This part joins a ceramic wafer chuck to its spindle and leads vacuum to it. Datum: the spindle's axis and its flange face, z up.

Below: flange 120 mm, spigot 60 mm and 6 mm high with an O-ring in its face, a 10 mm vacuum bore, and six M8 threads on 95 mm. A fixed collar of 240 mm outside diameter rises to z = -6; water must not get over it.

Above: the chuck, 260 mm across, sits at z = 28. It has six M6 holes on 236 mm and, midway between two of them, four 3 mm ports in one radial line at 30, 54, 64 and 75 mm.

A hollow selector screw shuts off the outer three ports. It has an 8 mm shank with its tip at radius 46, an M10 x 1.5 thread and a 12 mm head with an O-ring. It is turned from the rim and stops after 270°. An M5 ball plunger at radius 127 holds its settings.

Thrust is 500 N, speed 300 rpm, with slurry all round. Make 40 a year.

I turn it from a 316 disc, which resists slurry and deionised water, and grind the seat on the spindle. It is 280 mm across. A recess 2 mm deep and 260.1 mm wide centres the chuck.

The selector's bore runs radially at mid-height. With 28 mm between the seats, its 12 mm head bore keeps 8 mm of steel above and below. The spindle's vacuum meets it at the centre. Four 3 mm holes rise from it to the chuck, each with an O-ring seat. The innermost lies beyond the screw's tip and is always open.

The head bore ends 20.1 mm from the rim. There the head seats after three quarter turns, 1.1 mm of travel. Four dots on the rim mark the sizes, and a conical mouth leads the O-ring in.

A 4 mm skirt hangs 25 mm down outside the fixed collar and overlaps it by 19 mm, so water drips off outside. The M8 heads are sunk under the chuck.

The part in build123d (millimetres):

```python
"""Table."""

import math
from collections import namedtuple
from build123d import *

Plunger = namedtuple("Plunger", "thread length ball stroke hole gap")  # hole: that which the ball drops into; gap: from its rim to the plunger's face
HUB_SPIGOT = 60
HUB_CIRCLE = 95
SEAT_FIT = 0.015
PAIR_SEAT = 0.004
SPIGOT_FIT, SLEEVE_FIT = 0.02, 0.04  # play of the ground spigots that centre, and of the sleeves that slide in
CHUCK = [(260, 15), (210, 7)]  # wafer chuck 200: flat, 10 over the wafer
ZONES = [(0, 46), (48, 57.5), (59.5, 68), (70, 98)]
ZONE_PORTS = (30, 54, 64, 75)
CHUCK_CIRCLE = 236
TABLE_D, TABLE_H, TABLE_SKIRT, VACUUM_BORE = 280, 28, 25, 10
SIZE_BORE = 8
SIZE_TIP = 46
SIZE_PITCH, SIZE_STEP, SIZE_HEAD, SIZE_MOUTH, ZONE_PORT_D = 1.5, 90, 12, 14, 3  # its head stays at the rim, where an O-ring keeps slurry from thread and detent
SIZE_SHANK, SIZE_CROWN = [(SIZE_BORE - SLEEVE_FIT, 62), (10, 10), (7.8, 3)], [(SIZE_HEAD - 0.1, 12.5), (9.5, 2), (SIZE_HEAD - 0.1, 4)]
SIZE_SHOULDER, SIZE_L = (sum(length for _, length in steps) for steps in (SIZE_SHANK, SIZE_SHANK + SIZE_CROWN))
SIZE_TURN = SIZE_STEP * (len(ZONES) - 1)  # at wafer 100 its head seats
SIZE_SEAT = TABLE_D / 2 - SIZE_TIP - SIZE_SHOULDER + SIZE_PITCH * SIZE_TURN / 360
SIZE_DETENT_R, SIZE_PLUNGER, SIZE_MARK, SIZE_MARK_R = 127, Plunger(5, 12, 3, 0.9, 2, 0.3), (2, 0.8), (3.5, 9.5)  # a dot on the head points to one of four on the rim
WORK_SHAFT = [(40, 14.5, 3), (40 + SEAT_FIT, 29.5, 2), (60, 75, 2), (70, 19, 4), (70 + PAIR_SEAT, 23, 0), (69.5, 136, 0),
              (70 + PAIR_SEAT, 22, 2), (80, 24, 2), (120, 16, 0), (HUB_SPIGOT - SPIGOT_FIT, 6, 2)]  # with the width of each undercut
PITCH = {3: 0.5, 4: 0.7, 5: 0.8, 6: 1, 8: 1.25, 10: 1.5, 12: 1.75, 16: 2, 20: 2.5}  # ISO 261
CLEAR = {3: 3.4, 4: 4.5, 5: 5.5, 6: 6.6, 8: 9, 10: 11, 12: 13.5, 16: 17.5}  # ISO 273
COUNTERBORE = {3: 6.5, 4: 8, 5: 10, 6: 11, 8: 15, 10: 18, 12: 20, 16: 26}  # DIN 974
PORT_SEAL = (8, 1.1)  # seat of an O-ring 5 x 1.5: diameter, depth
DOWN = (Align.CENTER, Align.CENTER, Align.MAX)
NY = (0, -1, 0)
PZ = (0, 0, 1)
NZ = (0, 0, -1)


def on(points, way=PZ):
    """Places on a face, their z pointing out of it."""
    return [Location(Plane(point, z_dir=way)) for point in points]


def polar(radius, angle, z=0):
    return (radius * math.cos(math.radians(angle)), radius * math.sin(math.radians(angle)), z)


def bolt_circle(diameter, count, z=0, start=0):
    return [polar(diameter / 2, start + 360 * k / count, z) for k in range(count)]


def drilled(points, way, diameter, depth, point=False):
    """Holes into the face that looks toward way; a blind one ends in the drill's point."""
    with Locations(*on(points, way)):
        Cylinder(diameter / 2, depth, align=DOWN, mode=Mode.SUBTRACT)
        if point:
            with Locations((0, 0, -depth)):
                Cone(0, diameter / 2, 0.3 * diameter, align=DOWN, mode=Mode.SUBTRACT)


def thread_sizes(thread):
    """Major diameter, pitch and tap drill; a plain number is a coarse metric thread."""
    major, pitch = thread if isinstance(thread, tuple) else (thread, PITCH[thread])
    return major, pitch, round(major - pitch, 1)


def tapped(points, way, thread, depth, core_depth=None):
    """Blind threads; the core hole goes three pitches deeper, or on to core_depth."""
    major, pitch, core = thread_sizes(thread)
    drilled(points, way, major, depth)
    drilled(points, way, core, core_depth or depth + 3 * pitch, point=True)


def counterbored(points, way, thread, depth, sink=None):
    drilled(points, way, CLEAR[thread], depth)
    drilled(points, way, COUNTERBORE[thread], sink or thread + 1)


def profile(points, plane=Plane.XZ):
    with BuildSketch(plane) as outline:
        with BuildLine():
            Polyline(*points, close=True)
        make_face()
    return outline.sketch


def stepped(steps, start=0, lead=0):
    """Half section of a stepped round; lead chamfers both ends, and flares them if it is negative."""
    points, z = [], start
    for diameter, length in steps:
        points += [(diameter / 2, z), (diameter / 2, z + length)]
        z += length
    if lead:
        low, high = points[0][0], points[-1][0]
        points = [(low - lead, start), (low, start + abs(lead)), *points[1:-1], (high, z - abs(lead)), (high - lead, z)]
    return profile([(0, start), *points, (0, z)])


def size_marks():
    return [(x, -TABLE_D / 2, TABLE_H / 2 + z) for x, z, _ in bolt_circle(2 * SIZE_MARK_R[1], len(ZONES))]


rim, ports = TABLE_D / 2, [(0, -radius, TABLE_H) for radius in ZONE_PORTS]
with BuildPart() as table:
    revolve(stepped([(TABLE_D, TABLE_SKIRT + TABLE_H + 2)], -TABLE_SKIRT, lead=1), Axis.Z)
    revolve(stepped([(TABLE_D - 8, TABLE_SKIRT), (HUB_SPIGOT, WORK_SHAFT[-1][1] + 0.1)], -TABLE_SKIRT), Axis.Z, mode=Mode.SUBTRACT)
    drilled([(0, 0, TABLE_H + 2)], PZ, CHUCK[0][0] + 0.1, 2)
    drilled([(0, 0, 0)], NZ, VACUUM_BORE, TABLE_H / 2 + 5, point=True)
    drilled([(0, -rim, TABLE_H / 2)], NY, SIZE_BORE, rim)
    tapped([(0, -rim, TABLE_H / 2)], NY, 10, SIZE_SEAT + 15)
    drilled([(0, -rim, TABLE_H / 2)], NY, SIZE_HEAD, SIZE_SEAT)
    with Locations(*on([(0, -rim, TABLE_H / 2)], NY)):  # it leads the O-ring in
        Cone(0, SIZE_MOUTH / 2, SIZE_MOUTH / 2, align=DOWN, mode=Mode.SUBTRACT)
    drilled(size_marks(), NY, *SIZE_MARK, point=True)
    drilled([(0, -SIZE_DETENT_R, 0)], NZ, SIZE_PLUNGER.thread, TABLE_H / 2)
    drilled(ports, PZ, ZONE_PORT_D, TABLE_H / 2)
    drilled(ports, PZ, *PORT_SEAL)
    counterbored(bolt_circle(HUB_CIRCLE, 6, TABLE_H), PZ, 8, TABLE_H)
    tapped(bolt_circle(CHUCK_CIRCLE, 6, TABLE_H), PZ, 6, 14)

result = table.part
```
